Both brush rollers of our robot vacuum cleaner need a bearing end on the side away from the drive, the side where hair likes to wind itself into the bearing. One design should serve both; that makes 100,000 a year.

Measure along the roller's axis from the end of its moulded core.

- A 4 mm square stainless shaft sticks out of the core by 7 mm.
- The bearing is a fixed PA6 bush of 5.2 mm bore, from 9.8 to 14.1 mm. It slides off by hand for cleaning.
- The lower roller's axis is only 14 mm above the floor.

The rollers turn at up to 1,575 rpm. If the robot rests on a roller, this end carries 16 N. The part stays on the shaft for life, and the joint must not work loose. There is grit, hair and no oil.

Hair is the main enemy, so the part is built round a disc: 21 mm in diameter and 1.8 mm thick, standing between the brush and the bush. Its edge stays 3.5 mm over the floor on the lower roller.

It is moulded in acetal, which runs dry in a PA6 bush. The mould parts at the disc.

On the roller's side a sleeve, about 8.5 mm across, grips the square shaft over about 6 mm. Its socket is 3.96 mm, which is 0.04 mm less than a full-size shaft. A flared mouth, 4.6 mm wide, starts it.

On a plain shaft this joint could work loose. Drawn square bar may be 0.075 mm under size, which would leave it 0.035 mm loose in the socket, and acetal creeps under a lasting press. So the shaft's designer is asked for nicks in two opposite faces of its last 5 mm, raised by 0.1 mm: even the thinnest bar then measures 4.125 mm over them and bites 0.08 mm into each side. A full-size bar measures 4.2 mm, which still enters the mouth. The 2 mm next to the core stay plain, so that the core's mould can shut on them. The shaft doesn't have these nicks yet, and must get them before the part is made: until then the joint can work loose.

On the other side a 5 mm journal runs in the bush with 0.2 mm of clearance. Its shoulder stops 0.2 mm short of the bush's face. The tip is chamfered, so that the bush slides back on easily. At 16 N the journal bends with only about 3 MPa.

A 2.2 mm hole cores the journal and leaves 1.6 mm before the socket, to avoid sink marks.

The model, in CadQuery:

```python
"""Roller cap. z runs along the roller's axis, away from the drive; the moulded core ends at z = 83.5."""

import cadquery as cq

DRAFT = 0.75
GAP = 0.2  # seams and running fits
SHAFT = 4
SHAFT_ENDS = (-87.5, 90.5)
ROLLER_ENDS = (-78, 83.5)
DISC_R = 10.5
BUSH_X = 93.3

z0, end = ROLLER_ENDS[1] + 0.3, SHAFT_ENDS[1]
cap = (
    cq.Workplane("XZ")
    .polyline([
        (0, z0), (4.2, z0), (4.35, end), (DISC_R, end), (DISC_R, end + 1.8), (3.8, end + 1.8), (3.8, BUSH_X - GAP), (2.5, BUSH_X - GAP),
        (2.5, BUSH_X + 5), (2.1, BUSH_X + 5.4), (0, BUSH_X + 5.4),
    ])
    .close()
    .revolve(360, (0, 0, 0), (0, 1, 0))
)

# the shaft's end needs nicks, 4.125 to 4.2 over them, that bite into this socket
cap = (
    cap.copyWorkplane(cq.Workplane("XY", origin=(0, 0, z0)))
    .rect(SHAFT - 0.04, SHAFT - 0.04)
    .cutBlind(end - z0)
)
cap = (
    cap.copyWorkplane(cq.Workplane("XY", origin=(0, 0, z0)))
    .rect(SHAFT + 0.6, SHAFT + 0.6)
    .cutBlind(0.7, taper=30)
)
cap = (
    cap.copyWorkplane(cq.Workplane("XY", origin=(0, 0, BUSH_X + 5.4)))
    .circle(2.2 / 2)
    .cutBlind(end + 1.6 - (BUSH_X + 5.4), taper=DRAFT)
)

result = cap
```
